Please design the bracket that joins a lifting arm's wrist to its load cell. Everything the arm lifts hangs from it: 700 N at proof load, tool head included.

Datum: the wrist's upright axis, x outward, z = 0 at the underside of the wrist's tongue.
- The tongue is 60 mm wide and ends at x = 96. It has M8 threads from below at x = 62 and 84, y = ±16.
- The load cell is a flat disc, Ø95 and 30 thick, on the axis x = 150. Its underside is at z = 0 and bears on the rim alone: inside Ø58 it is relieved by 2 mm or more. Four M6 screws, 40 long, go down through its rim on a 78 mm circle, at 45° to x.
- A Ø34 boss rises from below to the cell's hub and must touch nothing else.
- Just below z = 0, a fixed fork plate fills a 45 mm radius round the wrist's axis.

25 a year, indoors.

Tongue and cell share one plane, so the bracket is a single flat plate under both, with no bend or weld to distort the cell's seat.

It starts at x = 50, which leaves 5 mm to the fork plate. A 60 mm wide tail matches the tongue and runs into a round end of 49.5 mm radius, 2 mm larger than the cell. R20 blends join them. The central hole is Ø40, giving the boss 3 mm all round, so the whole load passes through the cell.

Thickness is 15 mm. At the front bolt pair, two Ø9 holes leave 42 mm of width. 700 N x 66 mm over 1575 mm³ gives 29 MPa. The thickness also holds the M6 threads, in which the cell's screws engage for 10 mm.

S355 is laser-cut, drilled and tapped, then powder-coated with the threads masked, and with them the seats of the tongue, the cell and the M8 heads: powder under a clamped face creeps, and the screws would go slack.

The model, in CadQuery:

```python
"""Head bracket."""

import math
import cadquery as cq

CLEAR = {3: 3.4, 4: 4.5, 5: 5.5, 6: 6.6, 8: 9.0, 10: 11.0, 12: 13.5, 16: 17.5, 20: 22.0}
LINK_W = 60
PLATE_BLEND = 20
TOOL_OFFSET = 150
TONGUE_SCREWS = [(x, y) for x in (62, 84) for y in (-16, 16)]
BRACKET_START, BRACKET_T, BRACKET_HOLE = 50, 15, 40
CELL_D = 95
CELL_PCD = 78

head_r = CELL_D / 2 + 2
neck_x = TOOL_OFFSET - math.sqrt(head_r**2 - (LINK_W / 2) ** 2)

# Tongue running into the round head
plate = (
    cq.Workplane("XY")
    .moveTo(BRACKET_START, -LINK_W / 2)
    .lineTo(neck_x, -LINK_W / 2)
    .threePointArc((TOOL_OFFSET + head_r, 0), (neck_x, LINK_W / 2))
    .lineTo(BRACKET_START, LINK_W / 2)
    .close()
    .extrude(-BRACKET_T)
)
plate = plate.edges("|Z").edges(">X").fillet(PLATE_BLEND)
plate = plate.edges("|Z").edges("<X").fillet(3)

# Holes from the top face
plate = (
    plate.faces(">Z")
    .workplane(origin=(TOOL_OFFSET, 0, 0))
    .hole(BRACKET_HOLE)
    .faces(">Z")
    .workplane(origin=(0, 0, 0))
    .pushPoints(TONGUE_SCREWS)
    .hole(CLEAR[8])
    .faces(">Z")
    .workplane(origin=(TOOL_OFFSET, 0, 0))
    .polarArray(CELL_PCD / 2, 45, 360, 4)
    .hole(6)
)

result = plate
```
